Three Hall latches on a circuit board read an eight-pole magnet ring on a motor's shaft. Loose on their legs, they would stand anywhere. This part fixes where they are. Sizes in mm from the shaft's axis and the board's top (z = 0).
- Latches: bodies 1.5 thick, 4.1 wide, 3 high, each with three legs at 1.27 pitch. They stand at 30, 90 and 150°, legs at radius 11.6, sensing faces at radius 10.85 toward the shaft.
- Spacing error: 5 electrical degrees at most, which is 1.25° of rotation.
- Ring: radius 10, spinning, from z 2 to 6.
- Board: 1.6 thick, with two 1.6 holes at radius 12.25, at 60 and 120°. M2.5 screws hold it through 2.7 holes, so it can sit 0.1 off centre.
- Room: out to radius 16, where a connector begins.
- Up to 100 °C; no load but vibration.
- 20,000 a year.

One moulding that holds all three latches makes their spacing a property of the tool. PA6-GF30 is stiff, insulates the legs and stands the heat.

The base is an arc 1.5 mm thick, from radius 10.3 to 14.2 and 156° long. It ends below the spinning ring. Slots let the legs through to the board.

Each latch stands in a three-sided pocket, open toward the shaft so that no plastic adds to the magnetic gap. That gap is 0.85 mm. The pocket is 4.3 mm wide for a 4.1 mm body. The 0.1 mm each side is 0.5° at radius 11.6, so two latches leaning opposite ways would be 1° out. Each is therefore glued against the back and the left wall of its pocket, seen from the shaft, which turns all three alike. Walls 2.5 mm high leave the top of the body free.

Two 1.6 mm pegs, chamfered at their tips, are a light push fit in the board's holes and place the holder before it is glued. Everything draws in one direction, so a plain two-part mould makes it.

The spacing needs both the tight pegs and the glued latches. Pegs of 1.4 mm would have 0.1 mm of play each side, and the board has 0.1 mm more on its screws. A holder 0.2 mm too near the shaft or too far from it would put the outer two latches 2 × 0.2 × cos 30° / 11.6 = 0.030 rad, or 1.7°, out. With 1° from loose latches that would be 2.7°, against 1.25° allowed. As it is, only the board's own 0.1 mm counts, which is 0.9°. Pegs that come out 0.08 mm smaller than their holes add 0.04 mm to that and make it 1.2°, still within the limit.

The model, in build123d:

```python
"""Hall holder. Stands on the board at z = 0 and sets the three sensors' pitch and their gap to the ring."""

from math import cos, radians, sin
from build123d import *

BOARD_T = 1.6
HALL_ANGLES = (150, 90, 30)  # A, B, C
HALL_R = 11.6
HALL = (1.5, 4.1, 3)  # flat TO-92 body: thick, wide, high
HALL_PITCH = 1.27
HOLDER_R = (10.3, 14.2)
HOLDER_SPAN = 156
HOLDER_T = 1.5
HOLDER_WALL = 1.1
PEG_ANGLES = (60, 120)
PEG_D = 1.6  # a light push fit in the board's holes
DOWN = (Align.CENTER, Align.CENTER, Align.MAX)


def polar(r, angle):
    return r * cos(radians(angle)), r * sin(radians(angle))


def sector(inner, outer, span):
    """Part of a ring, centred on +x."""
    with BuildSketch(mode=Mode.PRIVATE) as arc:
        with BuildLine():
            a = CenterArc((0, 0), inner, -span / 2, span)
            b = CenterArc((0, 0), outer, -span / 2, span)
            Line(a @ 0, b @ 0)
            Line(a @ 1, b @ 1)
        make_face()
    return arc.sketch


PEGS = [polar(sum(HOLDER_R) / 2, a) for a in PEG_ANGLES]

thick, wide, high = HALL
places = [Rot(0, 0, a) for a in HALL_ANGLES]
with BuildPart() as holder:
    with BuildSketch() as base:
        add(sector(*HOLDER_R, HOLDER_SPAN), rotation=90)
        fillet(base.vertices(), 1)
        with Locations(*places), Locations((HALL_R, 0)):
            SlotOverall(2 * HALL_PITCH + 1.2, 1, rotation=90, mode=Mode.SUBTRACT)
    extrude(amount=HOLDER_T)
    # Each latch is glued against the back and the left wall of its pocket, seen from the shaft
    with BuildSketch(Plane.XY.offset(HOLDER_T)):
        with Locations(*places), Locations((HALL_R - thick / 2, 0)):
            Rectangle(thick + HOLDER_WALL, wide + 2 * HOLDER_WALL, align=(Align.MIN, Align.CENTER))
            Rectangle(thick, wide + 0.2, align=(Align.MIN, Align.CENTER), mode=Mode.SUBTRACT)
    extrude(amount=high - 0.5)
    with Locations(*PEGS):
        Cylinder(PEG_D / 2, BOARD_T, align=DOWN)
    chamfer(holder.edges().group_by(Axis.Z)[0], 0.3)

result = holder.part
```
